This is the floor of the fork that carries a rover's camera head, and it turns with the pan axis, which is the datum together with the part's underside. Below is a 68 mm thrust ring with a 16 mm bore for the head's cables; three M3 screws pass down through both on a 13 mm radius. Two upright cheeks stand against the part's ends: their inner faces are 39.3 mm to the left and 53.3 mm to the right. Each has two M3 screws, 19.5 mm ahead of and behind the axis and 4.8 mm above the underside, which reach 6.5 mm past that face. The head sweeps down to 14 mm above the underside. If someone lifts the rover by its head, 67 N passes through. 20 are built a year.

The cheeks' screws go in from the ends, so the plate has to be thick enough for M3 threads in its edge. At 9.5 mm, acetal leaves 3.3 mm above and below each thread, and 4.5 mm of air remains under the head.

Strength is no issue at that thickness. Lifted by the head, with the load shared evenly, the right cheek brings 33.5 x 53.3 = 1.8 N·m; the section through the middle hole also cuts the screw hole behind it, which leaves it 52.6 mm wide, and sees about 2.2 MPa.

The outline is a plain rectangle, 76 mm fore and aft and 92.7 mm across, offset 7 mm to the right to meet both cheeks. Its length leaves 18.5 mm beyond each cheek screw. A 20 mm hole lets the cables down without rubbing on its edge, since the ring's bore below is smaller. As everything but the end threads is a flat profile, it is laser-cut from plate, then drilled and tapped.

The model, in CadQuery:

```python
"""Yoke base."""

import cadquery as cq

THICK = 9.525
PITCH = {1.6: 0.35, 2: 0.4, 2.5: 0.45, 3: 0.5, 4: 0.7, 5: 0.8, 6: 1, 8: 1}      # the M8 is a fine thread
CLEAR = {2: 2.4, 2.5: 2.9, 3: 3.4, 4: 4.5, 5: 5.5}
HEAD_Y = 7
SIDES = (-1, 1)
PAN_TUBE_BORE = 20
PAN_SCREW_R = 13
TILT_SERVO = dict(l=32.5, w=17, shaft=9, below=21, above=7.5, flange=2.5, pitch=(39.5, 8), screw=2.5, horn=15, boot=0.5)
HEAD_IN = 36.3
ARM_T = 3.04
SERVO_SPACER = 8
CHEEK_IN = HEAD_IN - SERVO_SPACER + TILT_SERVO["horn"] + ARM_T
YOKE_L = 76
YOKE_SCREW_X = 19.5


def tapped(places, d, engaged, way=1):
    """Blind threads for screws that go in by engaged."""
    thread = round(engaged + 1.6 * PITCH[d], 1)
    wide = places.circle(d / 2).extrude(way * thread)
    core = places.circle((d - PITCH[d]) / 2).extrude(way * (thread + 2 * PITCH[d]))
    return wide.union(core)


base = (
    cq.Workplane("XY", origin=(0, HEAD_Y, 0))
    .box(YOKE_L, 2 * CHEEK_IN, THICK, centered=(True, True, False))
    .faces(">Z").workplane(origin=(0, 0, THICK))
    .hole(PAN_TUBE_BORE)
    .faces(">Z").workplane(origin=(0, 0, THICK))
    .polarArray(PAN_SCREW_R, 0, 360, 3)
    .hole(CLEAR[3])
)
for side in SIDES:
    places = (
        cq.Workplane("XZ", origin=(0, HEAD_Y + side * CHEEK_IN, THICK / 2))
        .pushPoints([(s * YOKE_SCREW_X, 0) for s in SIDES])
    )
    base = base.cut(tapped(places, 3, 16 - THICK, way=side))

result = base
```
